The lower half of a wafer pod's door houses the latch, drains static to the port and bears 50 N when set down; the upper half joins it at 16 mm height, on 262 x 271.6 mm. From the centre of its underside, the port's 6.35 mm pins stand at (0, −116.59) and (±91.69, 115.19), and two 3.175 mm latch pins sweep a 26.72 mm circle from 86° to 16°; inside lie an 81 mm cam with 8.3 mm bore, loaded at 38 mm radius, springs anchored at ±(75, 62), 37 mm filters at (±104, 0) and (±104, −64), each held up by a soft ring 3 mm high, the upper half's bosses for twenty 3 mm screws, which end 6.2 mm above the underside at (0, ±50), (0, ±88), (±41, ±124), (±73, ±109), (±113, ±118) and (±120, ±23), and latch plates whose tips leave front and back at x = ±64, 22 mm wide and above 5.9 mm. The cover's skirt, 2.4 mm outside the door and notched at both +y corners, must fit one way only; 300 a year go with openers, far more with pods sold alone.

Pods sell in numbers that pay for a mould, and so many posts, ribs and openings suit one moulding. Dissipative polycarbonate carries the charge down to the port. Walls and floor are 2.5 mm thick.

- **Port pins:** the three sockets are slots, 6.7 mm wide and 1.2 mm longer, which point at the door's middle. Shrinkage shifts them only along their length, so the pins still centre the door.
- **Latch pins:** two arc slots, 5.2 mm wide, leave them 1 mm a side.
- **Cam:** it turns on an 8 mm hollow post and rests on a ring 0.3 mm high at 38 mm radius, right under its load, so that its disc doesn't rub on the whole floor.
- **Gates for the tips:** their jambs lean 3°, so that the mould's halves close there without scraping.
- **Lugs:** two stand out 4.8 mm at the +y corners. A cover that is turned about lands on them.
- **Filters:** a tube rises toward each one, over six 7 mm vents.

CAD program (FreeCAD, mm):

```python
"""Door base. Its underside meets the port of SEMI E19.4: three registration sockets, and two slots for the latch pins."""

import math

import FreeCAD as App
import Part
from FreeCAD import Vector


def slope(angle):
    return math.tan(math.radians(angle))


def corners(x, y):
    return [(x, y), (-x, y), (-x, -y), (x, -y)]


SIDES = (1, -1)
EDGE_BREAK = 0.5
LEAD_IN = 0.3
DRAFT, LEAST_DRAFT = 1, 0.5
SHUT_OFF = 3  # degrees to the pull, where a mould's halves shut on each other
REG_SPAN_X = 183.39
REG_SPAN_Y = 231.78
REG_FRONT = 116.59
REG_PINS = [(0, -REG_FRONT), *[(side * REG_SPAN_X / 2, REG_SPAN_Y - REG_FRONT) for side in SIDES]]
LATCH_PIN_CIRCLE = 26.72
LOCKED, UNLOCKED = 86, 16
WALL = 2.5
ROOT_R = 1
RIB_ROOT_R = 0.7
DOOR_W, DOOR_L, DOOR_R = 262, 271.6, 35  # within the port door of SEMI E19.4
DOOR_PLAN = [(x, y, DOOR_R) for x, y in corners(DOOR_W / 2, DOOR_L / 2)]
LATCH_X = 64
WINDOW_PITCH = 15
SILL_Z = 5.9
DOOR_LUG_W = 8
DOOR_LUG_OUT = 4.8
DOOR_LUG_H = 4
DOOR_LUG_FLAT = 0.6
DOOR_LUGS = [
    App.Placement(Vector(side * (DOOR_W / 2 - DOOR_R), DOOR_L / 2 - DOOR_R, 0), App.Rotation(Vector(0, 0, 1), 90 - side * 45))
    * App.Placement(Vector(DOOR_R, 0, 0), App.Rotation())
    for side in SIDES
]
RIB_T = 1.6
SMALL_CLEAR = 3.3
DOOR_SPLIT = 16
GROOVE_R = 0.4
GATE_PLAY = 0.8
REG_SOCKET_W = 6.7
REG_SOCKET_FLOAT = 1.2
REG_SOCKET_WALL = 1.8
REG_SOCKET_LEAD = 0.5
PRONG_W = 7
GATE_W = WINDOW_PITCH + PRONG_W + 2 * GATE_PLAY
LATCH_PLAY = 0.3
LATCH_GUIDES = (50, 88)
DOOR_BOSS_D, DOOR_BOSS_Z, DOOR_WELL_D = 10, 6.2, 6.4
CAM_T = 3
CAM_Z = WALL + LATCH_PLAY
CAM_PIVOT_D = 8
CAM_PIVOT_CORE = 4
CAM_TOP = CAM_Z + CAM_T
RAMP_R = 38
PIN_SLOT_W = 5.2
POST_GAP = 0.5
SPRING_POST_D = 3
SPRING_ANCHOR = (75, 62)
SPRING_ANCHORS = corners(*SPRING_ANCHOR)[::2]
DOOR_RIB_X, CROSS_RIBS, END_RIB_X, END_RIB_Y = 81, (32, 96), 32, 106
TOP_RIB_H = 3
BREATHERS = [(side * 104, y) for side in SIDES for y in (0, -64)]
BREATHER_L = 3
FILTER_OPEN_D = 33
VENT_D = 7
VENT_R = 10
VENTS = 6
GUIDE_BOSSES = [(0, side * y) for side in SIDES for y in LATCH_GUIDES]
DOOR_SCREWS, DOOR_SCREW_Z = GUIDE_BOSSES + corners(41, 124) + corners(73, 109) + corners(113, 118) + corners(120, 23), 3.4


def box(x0, x1, y0, y1):
    return [(x0, y0), (x1, y0), (x1, y1), (x0, y1)]


def profile(plan, z, out=0):
    """A closed wire at height z, stepped out by out; plan lists its corners (x, y, radius) counter-clockwise."""
    points = [Vector(x, y, z) for x, y, r in plan]
    rounds = []
    for i, (x, y, r) in enumerate(plan):
        before = (points[i] - points[i - 1]).normalize()
        after = (points[(i + 1) % len(points)] - points[i]).normalize()
        toward = (after - before).normalize()
        half = before.getAngle(after) / 2
        step = out if before.cross(after).z > 0 else -out
        corner = points[i] - toward * (step / math.cos(half))
        radius = r + step if r else 0
        rounds.append((
            corner - before * (radius * math.tan(half)),
            corner + toward * (radius * (1 / math.cos(half) - 1)),
            corner + after * (radius * math.tan(half)),
        ))
    edges = []
    for i, (x, y, r) in enumerate(plan):
        edges.append(Part.LineSegment(rounds[i - 1][2], rounds[i][0]).toShape())
        if r:
            edges.append(Part.Arc(*rounds[i]).toShape())
    return Part.Wire(edges)


def tapered(plan, z0, z1, draft, out=0):
    """A block on that plan, stepped out by out at z0, narrowing toward z1."""
    end = out - abs(z1 - z0) * slope(draft)
    return Part.makeLoft([profile(plan, z0, out), profile(plan, z1, end)], True, True)


def peg(d, z0, z1, draft=LEAST_DRAFT):
    """A moulded boss or core pin: d across at z0, narrowing toward z1."""
    height = abs(z1 - z0)
    return Part.makeCone(d / 2, d / 2 - height * slope(draft), height, Vector(0, 0, z0), Vector(0, 0, z1 - z0))


def rod(d, z0, z1):
    return Part.makeCylinder(d / 2, z1 - z0, Vector(0, 0, z0))


def copies(shape, places):
    return [shape.translated(Vector(x, y, 0)) for x, y in places]


def is_level(shape, z):
    return abs(shape.BoundBox.ZMin - z) < 0.01 and abs(shape.BoundBox.ZMax - z) < 0.01


def edges_at(part, z):
    return [edge for edge in part.Edges if is_level(edge, z)]


def floors_at(part, z):
    return [face for face in part.Faces if is_level(face, z)]


def floor_at(part, z):
    """The largest level face at that height."""
    return max(floors_at(part, z), key=lambda face: face.Area)


def roots(*faces):
    """The edges along which ribs and bosses stand on those faces."""
    return [edge for face in faces for wire in face.Wires if not wire.isSame(face.OuterWire) for edge in wire.Edges]


def arc_slot(radius, start, end, width):
    """An arc-shaped slot about the origin, between two angles."""
    def polar(r, angle):
        return Vector(r * math.cos(math.radians(angle)), r * math.sin(math.radians(angle)), 0)

    inner, outer, middle = radius - width / 2, radius + width / 2, (start + end) / 2
    return Part.Face(Part.Wire([
        Part.Arc(polar(outer, start), polar(outer, middle), polar(outer, end)).toShape(),
        Part.Arc(polar(outer, end), polar(radius, end) + polar(width / 2, end + 90), polar(inner, end)).toShape(),
        Part.Arc(polar(inner, end), polar(inner, middle), polar(inner, start)).toShape(),
        Part.Arc(polar(inner, start), polar(radius, start) + polar(width / 2, start - 90), polar(outer, start)).toShape(),
    ]))


def registration_slots(z0, z1, wall=0):
    """Three short slots, solid, grown by wall; they point at the door's middle, so that the pins centre the door however it has shrunk."""
    x = REG_SOCKET_FLOAT / 2
    wires = []
    for z in (z0, z1):
        r = REG_SOCKET_W / 2 + wall - (z - z0) * slope(LEAST_DRAFT)
        wires.append(Part.Wire([
            Part.LineSegment(Vector(-x, -r, z), Vector(x, -r, z)).toShape(),
            Part.Arc(Vector(x, -r, z), Vector(x + r, 0, z), Vector(x, r, z)).toShape(),
            Part.LineSegment(Vector(x, r, z), Vector(-x, r, z)).toShape(),
            Part.Arc(Vector(-x, r, z), Vector(-x - r, 0, z), Vector(-x, -r, z)).toShape(),
        ]))
    slot = Part.makeLoft(wires, True, True)
    return [
        slot.rotated(Vector(0, 0, 0), Vector(0, 0, 1), math.degrees(math.atan2(py, px))).translated(Vector(px, py, 0))
        for px, py in REG_PINS
    ]


def door_bays():
    """The room in the door's base, solid: ribs part the latch's bay from five bays along each side and one at each end."""
    web = RIB_T - 2 * (DOOR_SPLIT - WALL) * slope(DRAFT)
    wall_x, wall_y = DOOR_W / 2 - WALL, DOOR_L / 2 - WALL
    near, far = DOOR_RIB_X - web / 2, DOOR_RIB_X + web / 2

    half = [(-near, -wall_y), (-END_RIB_X, -wall_y), (-END_RIB_X, -END_RIB_Y),
            (END_RIB_X, -END_RIB_Y), (END_RIB_X, -wall_y), (near, -wall_y)]
    plans = [half + [(-x, -y) for x, y in half]]
    end_x, end_y = END_RIB_X - web, END_RIB_Y + web
    plans += [box(-end_x, end_x, end_y, wall_y), box(-end_x, end_x, -wall_y, -end_y)]
    ribs = [-CROSS_RIBS[1], -CROSS_RIBS[0], CROSS_RIBS[0], CROSS_RIBS[1]]
    lows = [-wall_y] + [y + web / 2 for y in ribs]
    highs = [y - web / 2 for y in ribs] + [wall_y]
    for y0, y1 in zip(lows, highs):
        plans += [box(far, wall_x, y0, y1), box(-wall_x, -far, y0, y1)]

    rib_top = DOOR_SPLIT - TOP_RIB_H
    bays = []
    for plan in plans:
        rounded = [(x, y, DOOR_R - WALL if abs(x) == wall_x and abs(y) == wall_y else RIB_T) for x, y in plan]
        bay = tapered(rounded, rib_top, WALL, DRAFT, -TOP_RIB_H * slope(DRAFT))
        bays.append(bay.makeFillet(ROOT_R, edges_at(bay, WALL)))
    return tapered(DOOR_PLAN, DOOR_SPLIT, rib_top, DRAFT, -WALL).multiFuse(bays).removeSplitter()


def over_lugs():
    """The room over the door's lugs, solid; the wall is flatted there, with its draft the other way."""
    y = -1.25 * DOOR_LUG_W
    lean = (DOOR_SPLIT - DOOR_LUG_H) * slope(LEAST_DRAFT)
    outside = 2 * DOOR_LUG_OUT - DOOR_LUG_FLAT
    side = Part.makePolygon([
        Vector(-DOOR_LUG_FLAT, y, DOOR_LUG_H),
        Vector(outside, y, DOOR_LUG_H),
        Vector(outside, y, DOOR_SPLIT),
        Vector(-DOOR_LUG_FLAT - lean, y, DOOR_SPLIT),
        Vector(-DOOR_LUG_FLAT, y, DOOR_LUG_H),
    ])
    room = Part.Face(side).extrude(Vector(0, 2.5 * DOOR_LUG_W, 0))
    return [room.transformed(place.toMatrix()) for place in DOOR_LUGS]


def door_gates():
    """The four gates for the latch tips, solid; their jambs lean, as the mould shuts there."""
    sill = SILL_Z - LATCH_PLAY
    top = GATE_W / 2 + DOOR_SPLIT * slope(SHUT_OFF)
    gate = Part.Face(profile([
        (-GATE_W / 2, 0, RIB_ROOT_R),
        (GATE_W / 2, 0, RIB_ROOT_R),
        (top, DOOR_SPLIT, 0),
        (-top, DOOR_SPLIT, 0),
    ], 0))
    gate = gate.rotated(Vector(0, 0, 0), Vector(1, 0, 0), 90).extrude(Vector(0, 2 * DOOR_L, 0))
    return [gate.translated(Vector(side * LATCH_X, -DOOR_L, sill)) for side in SIDES]


base = tapered(DOOR_PLAN, DOOR_SPLIT, 0, DRAFT)
base = base.makeFillet(ROOT_R, edges_at(base, 0))
base = base.cut(door_bays()).removeSplitter()
base = base.makeFillet(RIB_ROOT_R, roots(floor_at(base, DOOR_SPLIT)))

# a shell that is turned about stands on these lugs and can't be locked; they lie within the port door's outline
lug_plan = box(EDGE_BREAK - WALL, DOOR_LUG_OUT, -DOOR_LUG_W / 2, DOOR_LUG_W / 2)
lug = tapered([(x, y, EDGE_BREAK) for x, y in lug_plan], 0, DOOR_LUG_H, -DRAFT)
base = base.multiFuse([lug.transformed(place.toMatrix()) for place in DOOR_LUGS]).removeSplitter()
base = base.cut(over_lugs() + door_gates()).removeSplitter()

# a tube presses each filter's ring onto its membrane
breather = peg(FILTER_OPEN_D + 2 * RIB_T + EDGE_BREAK, WALL, DOOR_SPLIT - BREATHER_L)
breather = breather.cut(peg(FILTER_OPEN_D + LEAD_IN, DOOR_SPLIT - BREATHER_L, WALL))
bosses = copies(breather, BREATHERS)
bosses += registration_slots(WALL, DOOR_SPLIT, REG_SOCKET_WALL)
bosses += copies(peg(DOOR_BOSS_D, WALL, DOOR_BOSS_Z), DOOR_SCREWS)
bosses.append(peg(CAM_PIVOT_D, WALL, DOOR_SPLIT - POST_GAP))
spring_post = peg(SPRING_POST_D + RIB_T, WALL, CAM_TOP).fuse(peg(SPRING_POST_D, CAM_TOP, DOOR_SPLIT - POST_GAP))
bosses += copies(spring_post, SPRING_ANCHORS)
base = base.multiFuse(bosses).removeSplitter()
base = base.makeFillet(RIB_ROOT_R, roots(*floors_at(base, WALL)))

# a thrust ring under the cam's ramps
ring = rod(2 * RAMP_R + RIB_T, WALL, CAM_Z).cut(rod(2 * RAMP_R - RIB_T, WALL, CAM_Z))
base = base.fuse(ring).removeSplitter()

base = base.cut(registration_slots(0, DOOR_SPLIT)).removeSplitter()
base = base.makeChamfer(REG_SOCKET_LEAD, roots(floor_at(base, 0)))

well = peg(DOOR_WELL_D, 0, DOOR_SCREW_Z)
well = well.makeFillet(GROOVE_R, edges_at(well, DOOR_SCREW_Z))
well = well.fuse(rod(SMALL_CLEAR, 0, DOOR_BOSS_Z))
holes = copies(well, DOOR_SCREWS)
holes.append(peg(CAM_PIVOT_CORE, 0, DOOR_SPLIT - WALL))
for x, y in BREATHERS:  # the breathers' way out
    for i in range(VENTS):
        angle = 2 * math.pi * i / VENTS
        holes.append(rod(VENT_D, 0, WALL).translated(Vector(x + VENT_R * math.cos(angle), y + VENT_R * math.sin(angle), 0)))
for turn in (0, 180):
    holes.append(arc_slot(LATCH_PIN_CIRCLE / 2, UNLOCKED + turn, LOCKED + turn, PIN_SLOT_W).extrude(Vector(0, 0, WALL)))
base = base.cut(holes).removeSplitter()

result = base
Part.show(result)
```
